Two posts form the mast of a field robot. They hold its sensor bar, steady its battery and carry its power box. I need one shape for both sides, 3,000 a year.

Heights are from the frame rail's top face, x from the machine's centreline.
- Rail: its inner face is at x = 209.3. The post's lower end is welded there to a foot block on the rail, its axis 9.5 mm above the rail's top.
- Post axis: x = 127.
- Sensor bar: 19.5 mm square socket, closed at 481.
- Battery collar: against the inner face at x = 117.5, M5 bolts at 121 and 190.
- Power box plate: against the rear face, M5 bolts at 139 and 207.

In a 3 g jolt, fore and aft, one post takes 130 N at height 165 and 22 N at 480. Rain, spray and sun.

The post has to start at the rail and stand 82 mm inboard of it. One bent tube does that without a welded corner. Square tube of 19.05 mm fits the bar's socket and gives flat faces to the collar and the plate.

The jolt makes 130 × 0.165 + 22 × 0.48 = 32 N·m, which bends the post and twists its level end. With a 3.175 mm wall and rounded corners that is 38 MPa of bending (833 mm³) or about 20 MPa of shear. The same 152 N, 82 mm from the foot, also bend the level end by 12.5 N·m at its weld: 15 MPa, which with the shear comes to 38 MPa. That leaves room for softer metal near the weld.

6061 in full temper would crack in the bend, so the tube is bent in T4 (solution-treated, not annealed), at a radius of 50 mm to its axis, and aged afterwards.

The 5.5 mm bolt holes are drilled after bending. The collar's run across the machine and the plate's fore and aft. Their heights alternate, 17 mm apart or more, so the bolts pass each other inside the tube. Turned round, the same piece serves the other side.

The part in OpenSCAD (millimetres):

```openscad
// Upright. z is the height above the ground, with the rail's top at 412.8; x and y start at the post's axis, x toward the rail and y aft.

$fn = 96;

CLEAR = 5.5;  // M5, ISO 273 medium
RAIL_W = 25.4;
RAIL_H = 50.8;
RAIL_X = 222;
RAIL_LOW = 362;
RAIL_IN = RAIL_X - RAIL_W / 2;
RAIL_TOP = RAIL_LOW + RAIL_H;
MAST_X = 127;
MAST_TUBE = 19.05;
MAST_WALL = 3.175;
MAST_TOP = 894;
MAST_R = 50;
COLLAR_BOLTS = [534, 603];
PLATE_BOLTS = [552, 620];
MAST_LOW = RAIL_TOP + MAST_TUBE / 2;
eps = 0.01;

module rounded_square(size, radius) {
    offset(r = radius)
        square(size - 2 * radius, center = true);
}

// A square bar along the centre line of the tube, longer by over at both ends.
module bent(size, radius, over = 0) {
    translate([0, 0, MAST_LOW + MAST_R - eps])
        linear_extrude(MAST_TOP - MAST_LOW - MAST_R + eps + over)
            rounded_square(size, radius);

    translate([MAST_R, 0, MAST_LOW + MAST_R])
        rotate([90, 0, 0])
            rotate([0, 0, 180])
                rotate_extrude(angle = 90, $fn = 192)
                    translate([MAST_R, 0])
                        rounded_square(size, radius);

    translate([MAST_R - eps, 0, MAST_LOW])
        rotate([90, 0, 90])
            linear_extrude(RAIL_IN - MAST_X - MAST_R + eps + over)
                rounded_square(size, radius);
}

module bolt_hole() {
    cylinder(d = CLEAR, h = MAST_TUBE + 2, center = true);
}

difference() {
    bent(MAST_TUBE, MAST_WALL + 0.5);
    bent(MAST_TUBE - 2 * MAST_WALL, 0.5, over = 1);

    for (z = COLLAR_BOLTS)
        translate([0, 0, z])
            rotate([0, 90, 0])
                bolt_hole();

    for (z = PLATE_BOLTS)
        translate([0, 0, z])
            rotate([90, 0, 0])
                bolt_hole();
}
```
